Hold a small camera out over a crop row, to one side of a robot's mast.

A clamp on the mast has a horizontal nylon spigot, 21.5 mm square and 50 mm long. Two 4.5 mm holes for M4 screws run through it from side to side, 12 and 38 mm from its root. Measure from the spigot's root: the camera's lens must hang 386 mm out. The camera weighs under 50 g and has a flat-backed case, 16 mm high, lying from 324 to 364 mm. Two cable ties and tape hold it to the side of your part, so that side must be flat and at least 16 mm high. The small camera head beyond the case, out to 393 mm, should be shielded from knocks end-on.

Worst load: a stem snags the tip with 30 N from any side. It must come off the spigot with hand tools, and people grab it when they set the height. 25 a year.

A square spigot and a flat-backed camera both point to square tube. Stock 6063 tube of 25 × 25 × 1.5 mm has a 22 mm bore, which slides over the 21.5 mm spigot with 0.25 mm a side, and its 25 mm side gives the case a full seat. That is the nominal bore. Extruded tube can be as tight as 21.45 mm, which is 0.05 mm too small to go on, so try each new length on the spigot before cutting it. Where it binds, file the nylon down to 21.2 mm.

It is cut 400 mm long. That runs 7 mm past the camera's head, so anything broad that comes end-on meets the tube first.

Two 4.5 mm cross holes, 12 and 38 mm from the root, take M4 screws through the spigot. Tightened, they pinch the tube's walls onto the spigot, which takes up the play in the bore.

The snag bends it most at the outer hole: 30 N × 362 mm = 10.9 N·m, about 12 MPa in the drilled section. The camera's own weight hardly counts.

So the part is sawn, drilled in a jig and no more, except that the end edges are broken by 0.3 mm for the hands that grab it.

The part in CadQuery (millimetres):

```python
"""Boom."""

import cadquery as cq

EDGE_BREAK = 0.3  # on the edges of both sawn ends
CLEAR = {2.5: 2.9, 3: 3.4, 4: 4.5, 5: 5.5, 6: 6.6, 8: 9, 12: 12.5}  # clearance holes
TUBE = 25
TUBE_WALL = 1.5
TUBE_R = 1.5
BOOM_L = 400
TUBE_BORE = TUBE - 2 * TUBE_WALL
BOOM_BOLTS = (12, 38)


def tube_section():
    return (
        cq.Sketch()
        .rect(TUBE, TUBE)
        .vertices()
        .fillet(TUBE_R)
        .reset()
        .rect(TUBE_BORE, TUBE_BORE, mode="s")
    )


boom = (
    cq.Workplane("XZ")
    .placeSketch(tube_section())
    .extrude(-BOOM_L)
    .faces("|Y")
    .edges()
    .chamfer(EDGE_BREAK)
)
bolt_holes = (
    cq.Workplane("YZ")
    .pushPoints([(y, 0) for y in BOOM_BOLTS])
    .circle(CLEAR[4] / 2)
    .extrude(TUBE, both=True)
)
boom = boom.cut(bolt_holes)

result = boom
```
